- Screens a lift cylinder's foot and hose from broken boards and pallet corners when a stacker drives in with its carriage down.
- Datum: the truck's middle, the floor, and the rear face of the carriage's cross beam.
- The beam ends at 292 from the middle. It is 50.8 thick and stands from 28 to 150 over the floor. The plate is welded to that end.
- The cylinder covers 290 to 341 from the middle, 44 mm behind the beam's rear face; its hose lies a little further out.
- A scanner's guard stands 11 mm behind that face on one side, from 370 outward.
- Load: the truck's full push, 2.9 kN, against the outer edge.
- One on each side, 300 a year.

What has to be covered ends a little beyond 341, so the plate runs from the beam's end at 292 out to 378. It is as high as the beam, 28 to 150, which gives a weld over the full 122 mm.

A push of 2.9 kN at the outer edge bends it over 86 mm: 0.25 kN m. Plate of 19.05 has a section modulus of 122 × 19.05² / 6 = 7380 mm³ there, so it sees 34 MPa. S355 matches the beam for welding.

The plate lies flush with the beam's rear face and keeps the 11 mm to the scanner's guard. Its front is then 32 mm behind the beam's, so a sound pallet stops at the beam and never leans on it. The outer corners are rounded, 32 at the top and 5 below. One laser-cut shape, turned over, serves both sides.

The model, in CadQuery:

```python
"""Heel plate. y runs from the truck's middle, z from the floor, and x toward the fork tips; x = 0 is the middle of the plate's thickness, 9.525 in front of the beam's rear face."""

import cadquery as cq

T19 = 19.05
FRAME_Y = 292
HEEL_Y = 378
HEEL_Z = 28
HEEL_TOP = 150

plate = (
    cq.Workplane("XY", origin=(0, FRAME_Y, HEEL_Z))
    .box(T19, HEEL_Y - FRAME_Y, HEEL_TOP - HEEL_Z, centered=(True, False, False))
    .edges("|X and >Y and <Z")
    .fillet(5)
    .edges("|X and >Y and >Z")
    .fillet(32)
)

result = plate
```
